Two oil dampers catch the drive lever of a switch mechanism at the end of its closing stroke. Each needs a threaded holder on one of the two steel frame plates.

- Damper: M14 × 1.5 along its body, screwed in or out to set its stroke, then locked from the front by a nut 17 mm across flats.
- Damper axis: parallel to the plate, 4.5 mm inside its inner face.
- Plate: 4 mm structural steel. A slot 17.9 mm wide, centred on the damper, runs in 17 mm from the front edge; behind that it narrows to 12 mm.
- The nut must clear the plate's edge.
- Load: the dampers share 30 J, each over 11.5 mm of stroke, and are pushed forward, out of the slot.
- The drive lever swings past 14 mm above the damper's axis.
- 10,000 operations; 4000 holders a year.

The damper's axis lies so close to the plate that its holder has to sit in the slot. A round does this without any fitting: 4.5 mm off its middle, a 20 mm bar is 17.9 mm across, so it rests on both inner edges of the slot and centres itself there for welding.

I turn it from S355 bar, which welds well to the plate, and tap it M14 × 1.5 right through. That leaves 3 mm of wall round the thread, and 4 mm to the drive lever above.

It is 18 mm long, 1 mm more than the slot's wide part. With its rear end against the step, its front stands 1 mm proud, so the lock nut tightens on the boss and not on the plate's edge.

Each damper takes 15 J over 11.5 mm, or 1300 N on average. Two seams along the slot carry that with 1300 / (2 × 17) = 38 N per millimetre. Both ends are chamfered 0.5 mm.

The model, in OpenSCAD:

```openscad
// Damper boss. Tapped M14 x 1.5.

$fn = 96;

DAMPER_D = 14;
DAMPER_BOSS_D = 20;
DAMPER_BOSS_L = 18;

// A round piece along z with a bore through it. Edge breaks both ends.
module turned(diameter, length, bore, edge) {
    rotate_extrude()
        polygon([
            [bore / 2, 0],
            [diameter / 2 - edge, 0],
            [diameter / 2, edge],
            [diameter / 2, length - edge],
            [diameter / 2 - edge, length],
            [bore / 2, length]
        ]);
}

turned(DAMPER_BOSS_D, DAMPER_BOSS_L, bore = DAMPER_D, edge = 0.5);
```
